A warehouse robot looks for obstacles with small depth cameras set in a 43 mm high slot round its base. This part holds one camera at the slot's floor. The same part, turned over, must also hold one under the slot's roof.

Datum: the middle of the camera's back.
- Camera: 100 x 25 x 24 mm, 120 g, with two through-holes for M4 screws, 42 mm each side of the middle. It is fitted and removed from the front; nobody can reach behind it.
- Its view is 58° high. The lower edge of the view must lie between level and 2° above level.
- The slot's floor is a 2 mm steel sheet. Its top is 9 mm above the datum. A notch 106 mm wide, centred on the camera, is cut into its front edge and ends 11 mm behind the datum. The roof has the same opening, mirrored, but closed 29 mm ahead of the datum.
- A laser scans 21.5 mm above that sheet. Stay below 10 mm over the sheet.
- Indoors, with vibration from driving.
- 600 a year.

Half of the 58° view is 29°, so the camera's back leans 30° and the view starts 1° above level. One strip of 3 mm S235, laser-cut and bent once through 60°, gives both the leaning back and a flat foot.

The foot runs to 45 mm behind the datum. That puts 34 mm of it on the sheet, enough to weld along its edges, and it rises only 3 mm into the slot. The bracket is as wide as the camera, 100 mm, which leaves 3 mm on each side in the notch.

Since nobody can reach behind, the two holes are 5.4 mm, for M4 clinch nuts pressed in before welding. They sit about 10 mm from both the lower edge and the start of the bend, so each nut has flat sheet round it. The section is the same along its whole width, so the bracket works either way up.

CAD program (OpenSCAD, mm):

```openscad
// Camera bracket. Its origin is the middle of the camera's back; its foot lies on the slot's floor or, turned over, under the slot's roof.

$fn = 96;
eps = 0.01;

CLINCH_HOLE = 5.4;  // for self-clinching M4 nuts in thin sheet
BRACKET_T = 3;
BEND_R = 3;  // inside
SKIRT_TOP = 155;
CAMERA = [100, 25, 24];
CAMERA_Z = 146;
CAMERA_TILT = 30;
CAMERA_HOLES = 42;

top = SKIRT_TOP + BRACKET_T - CAMERA_Z;
normal = [cos(CAMERA_TILT), sin(CAMERA_TILT)];

function on_back(z) = [-z * tan(CAMERA_TILT), z];

function arc(centre, r, from, to, steps = 16) =
    [for (i = [0:steps])
        let (a = from + (to - from) * i / steps)
        centre + r * [cos(a), sin(a)]];

// The section of the bent strip, x by z.
module folded() {
    outside = BEND_R + BRACKET_T;
    bend = on_back(top - outside) - [outside / cos(CAMERA_TILT), 0];
    polygon(concat(
        [on_back(-9)],
        arc(bend, outside, CAMERA_TILT, 90),
        [[-45, top], [-45, top - BRACKET_T]],
        arc(bend, BEND_R, 90, CAMERA_TILT),
        [on_back(-9) - BRACKET_T * normal]
    ));
}

difference() {
    rotate([90, 0, 0])
        linear_extrude(CAMERA[0], center = true)
            folded();

    // camera screws, square to the camera's back
    for (y = [-CAMERA_HOLES, CAMERA_HOLES])
        translate([0, y, 0])
            rotate([0, 90 - CAMERA_TILT, 0])
                translate([0, 0, -BRACKET_T - eps])
                    cylinder(d = CLINCH_HOLE, h = BRACKET_T + 2 * eps);
}
```
